Three of these close to form a robot's wheel, and swing 45° outward to hook over a step. Need: 45 a year.

Datum: wheel axis, pivot at 0°, angles anticlockwise seen from outboard; z = 0 is the inboard face, where a metal lever lies.

- Pivot: 6 mm bush at radius 73 mm.
- Lever: two 2.9 mm tapping screws at radius 75.5 mm, at 10° and 20°.
- Rubber strip, 32 mm wide and 1.5 mm thick, bonded outside from 22° to 112°; rolling radius 80 mm.
- Closing stop: 7 mm post at radius 69 mm, at 60°.
- Links sweep inside the leg at z = 0.5 to 3.5. A drum of radius 64 mm fills z = 4 to 24.
- Outboard plate: from z = 28.5 to 31.5, radius 66 mm, with a lug of 5 mm radius at the pivot and one of 4.5 mm radius at the post.
- The next leg begins at 115°.
- Load at the open tip: 55 N towards the axle.

The leg is a curved beam squeezed between the drum and the rubber, with a notch where the post must lie. Powder-printed PA12 gives that shape without tooling and is tough enough for knocks.

The tread lies on an arc from radius 74 to 78.5 mm, which brings the rubber to 80 mm. Two 3 mm ribs stiffen it down to radius 65 mm, 1 mm clear of the drum; in the channel between them the arc is only 2.5 mm thick. They start at z = 4, so the links pass beneath, and end at z = 28, short of the plate.

At 60° the space between the ribs is solid, so the post meets a full saddle. Its notch leaves about 5.9 mm of depth over 24 mm of width, the weakest section. There, 55 N x 60 mm = 3.3 N m on 140 mm³ gives about 23 MPa, roughly half of what this nylon bears.

The pivot bore is 6.4 mm, loose enough for a printed hole to turn freely. Pilot holes of 2.3 mm take the tapping screws. The toe is raised to 79.2 mm to shield the end of the rubber.

The part in build123d (millimetres):

```python
"""Leg left."""

from math import atan2, cos, degrees, hypot, radians, sin
from build123d import *

FRAME_T, INNER_Y, OUTER_Y = 3, 147, 182
LEGS = 3
PIVOT_R = 73
TIE_R = 69
TIE_D = 7
SIDE_PLAY = 0.5
LEVER_T, LEVER_Y = 3, INNER_Y + FRAME_T + SIDE_PLAY
LEG_Y, TREAD_W = LEVER_Y + LEVER_T, 32
TREAD_IN_R, RIB_IN_R, CHANNEL_R = 74, 65, 76
HEEL_SPAN, TREAD_END, LEG_SPAN, RIB_SPAN = 22, 112, 114, 100  # degrees ahead of the pivot
SADDLE = 8  # degrees to each side of the tie post, where the leg is solid
RIB_T = 3
RIB_RUN_OUT = 20
TOE_BEVEL, TOE_BEVEL_SPAN = 2, 7
HEEL_R, TOE_R = 78.5, 79.2
HEEL_IN_R, HEEL_BLUNT = 72.7, 4.7  # a full wall beside the lever's screw holes, and no feather edge beside the frame's lug
ROOT_R = HEEL_R - PIVOT_R
BUSH_D = 6
BUSH_PLAY = 0.4
HEEL_WINDOW, HEEL_WINDOW_ANGLE, HEEL_WINDOW_Z = (4, 5), 30, (6, 22)  # the bush shows through these
LEVER_HOLES = ((75.5, -10), (75.5, -20))
LEVER_PILOT = 2.3
LEG_SWING = 45  # opens the wheel to 1.7 times its radius
LINK_T = 3
LINK_Y = LEG_Y + SIDE_PLAY
DRUM_Y = LINK_Y + LINK_T + SIDE_PLAY
UP = (Align.CENTER, Align.CENTER, Align.MIN)


def polar(r, angle):
    return r * cos(radians(angle)), r * sin(radians(angle))


def span(a, b):
    """Length and direction of the line from a to b."""
    return hypot(b[0] - a[0], b[1] - a[1]), degrees(atan2(b[1] - a[1], b[0] - a[0]))


PIVOT = (PIVOT_R, 0)


def band(r_in, r_out, start, end):
    """A sector of a ring."""
    with BuildSketch(mode=Mode.PRIVATE) as sector:
        with BuildLine():
            for r in (r_in, r_out):
                ThreePointArc(polar(r, start), polar(r, (start + end) / 2), polar(r, end))
            for angle in (start, end):
                Line(polar(r_in, angle), polar(r_out, angle))
        make_face()
    return sector.sketch


def radial(r, angle, z):
    """A place on a cylinder, its z axis pointing outward."""
    return Rot(0, 0, angle) * Pos(r, 0, z) * Rot(0, 90, 0)


def make_leg_right():
    """About the wheel's axis, closed, with its pivot on +x; z = 0 is the face that the lever lies on."""
    inner_face, outer_face, post_at = DRUM_Y - LEG_Y, OUTER_Y - SIDE_PLAY - LEG_Y, -180 / LEGS
    post_r, post_angle = span(PIVOT, polar(TIE_R, post_at))
    with BuildPart() as leg:
        with BuildSketch():  # the arc that carries the tread, and the toe that keeps a step's edge from peeling it
            add(band(TREAD_IN_R, HEEL_R, -LEG_SPAN, -HEEL_SPAN))
            add(band(HEEL_IN_R, HEEL_R, -HEEL_SPAN, 0))
            add(band(TREAD_IN_R, TOE_R, -LEG_SPAN, -TREAD_END))
            bevel = [polar(TREAD_IN_R, TOE_BEVEL_SPAN - LEG_SPAN), polar(RIB_IN_R, -LEG_SPAN - 1), polar(TREAD_IN_R + TOE_BEVEL, -LEG_SPAN)]
            Polygon(*bevel, align=None, mode=Mode.SUBTRACT)  # lets the toe pass the next lever's tail on its way in
        extrude(amount=TREAD_W)
        with BuildSketch():  # root, round the bush and the lever's screws
            add(band(PIVOT_R - ROOT_R, HEEL_R, -HEEL_SPAN, 0))
            with Locations(PIVOT):
                Circle(ROOT_R)
        extrude(amount=outer_face)
        with BuildSketch(mode=Mode.PRIVATE) as ribs:  # two ribs, which run out toward the tip
            add(band(RIB_IN_R, CHANNEL_R, -RIB_SPAN, -HEEL_SPAN / 2))
            Polygon(polar(TREAD_IN_R + 1, -RIB_SPAN - 1), polar(RIB_IN_R - 1, RIB_RUN_OUT - RIB_SPAN), polar(RIB_IN_R - 3, -RIB_SPAN - 1), align=None, mode=Mode.SUBTRACT)
            with BuildLine(mode=Mode.PRIVATE):  # the notch that lies on the tie post, and lets it pass
                way = CenterArc(PIVOT, post_r, post_angle - degrees(SIDE_PLAY / post_r), -LEG_SWING / 3)
            SlotArc(way, TIE_D + 2 * SIDE_PLAY, mode=Mode.SUBTRACT)
        extrude(Pos(0, 0, inner_face) * ribs.sketch, outer_face - inner_face, dir=(0, 0, 1))
        with BuildSketch(Plane.XY.offset(inner_face + RIB_T)):  # the channel between them, on both sides of the saddle
            add(band(RIB_IN_R - 1, CHANNEL_R, -RIB_SPAN, post_at - SADDLE))
            add(band(RIB_IN_R - 1, CHANNEL_R, post_at + SADDLE, -HEEL_SPAN))
        extrude(amount=outer_face - inner_face - 2 * RIB_T, mode=Mode.SUBTRACT)
        with Locations((*PIVOT, outer_face)):  # room for the outer frame's lug
            Cylinder(ROOT_R + SIDE_PLAY, TREAD_W, align=UP, mode=Mode.SUBTRACT)
            Box(2 * ROOT_R, 2 * HEEL_BLUNT, TREAD_W, align=(Align.MIN, Align.CENTER, Align.MIN), mode=Mode.SUBTRACT)
        with Locations(PIVOT):
            Hole((BUSH_D + BUSH_PLAY) / 2)
        with Locations([polar(*at) for at in LEVER_HOLES]):
            Hole(LEVER_PILOT / 2)
        with Locations([Pos(*PIVOT) * radial(0, HEEL_WINDOW_ANGLE, z) for z in HEEL_WINDOW_Z]):
            Box(*HEEL_WINDOW, 2 * ROOT_R, align=UP, mode=Mode.SUBTRACT)
    return leg.part


right = make_leg_right()
with BuildPart() as leg:
    add(right)
    mirror(about=Plane.XZ, mode=Mode.REPLACE)

result = leg.part
```
